- A cross member at the bottom of a welded machine frame. One lies at the front, one at the rear, and three between them carry the floor plate.
- It fits between two frame sides that stand 987.85 mm apart. Their members are 57.15 mm wide.
- Guard doors turn on the rear one. Their pivots are upright, 16 mm from each end and 16 mm in from the outer face.
- Each pivot is a shoulder screw, 10 mm in diameter with an 80 mm shoulder. It passes up through the member and a 3 mm washer into the door.
- Worst load: 1.9 kN downward, 183 mm from one end, from a robot arm's pedestal.
- Damp wiping every day.
- 200 a year; one part for all five places is preferred.

The pivot screw sets the height. Its 80 mm shoulder less the 3 mm washer leaves 77 mm, and stock tube of 76.2 mm leaves 0.8 mm of play. I take 57.15 × 76.2 × 3 mm box tube in 304, as wide as the frame sides, and saw it square to 987.85 mm.

The load bends it by 1,900 × 183 × 805 / 988 = 283 N m. With a section modulus of 16,600 mm³ that is 17 MPa, so the wall is chosen for welding rather than strength.

Two 10.3 mm holes pass through top and bottom, drilled in a jig 16 mm from the ends and from the outer face. Only the rear member needs them for doors. All five get them, which keeps one part, and in the others they vent the tube during welding.

The part in FreeCAD (millimetres):

```python
"""Left sill. Its length runs along z from one end, its height along y, and its outer face looks to -x."""

import FreeCAD as App
import Part
from FreeCAD import Vector

Y = Vector(0, 1, 0)
MID_POST_X = 1045
POST_W = 57.15
SILL = (POST_W, 76.2, 3)
LEFT_BAY = MID_POST_X - POST_W
PIVOT_INSET = 16
DOOR_PIVOT = (10, 80)


def rounded_bar(width, height, radius, length):
    bar = Part.makeBox(width, height, length, Vector(-width / 2, -height / 2, 0))
    corners = [e for e in bar.Edges if e.BoundBox.ZLength > length / 2]
    return bar.makeFillet(radius, corners)


def box_section(width, height, wall, length):
    outer = rounded_bar(width, height, wall + 1, length)
    inner = rounded_bar(width - 2 * wall, height - 2 * wall, 1, length)
    return outer.cut(inner)


def pivot_holes(*along):
    """Holes for the door pivots, through top and bottom at these places along the tube."""
    return [
        Part.makeCylinder((DOOR_PIVOT[0] + 0.3) / 2, 2 * POST_W,
                          Vector(PIVOT_INSET - POST_W / 2, -POST_W, z), Y)
        for z in along
    ]


tube = box_section(*SILL, LEFT_BAY)
tube = tube.cut(pivot_holes(PIVOT_INSET, LEFT_BAY - PIVOT_INSET))

result = tube
Part.show(result)
```
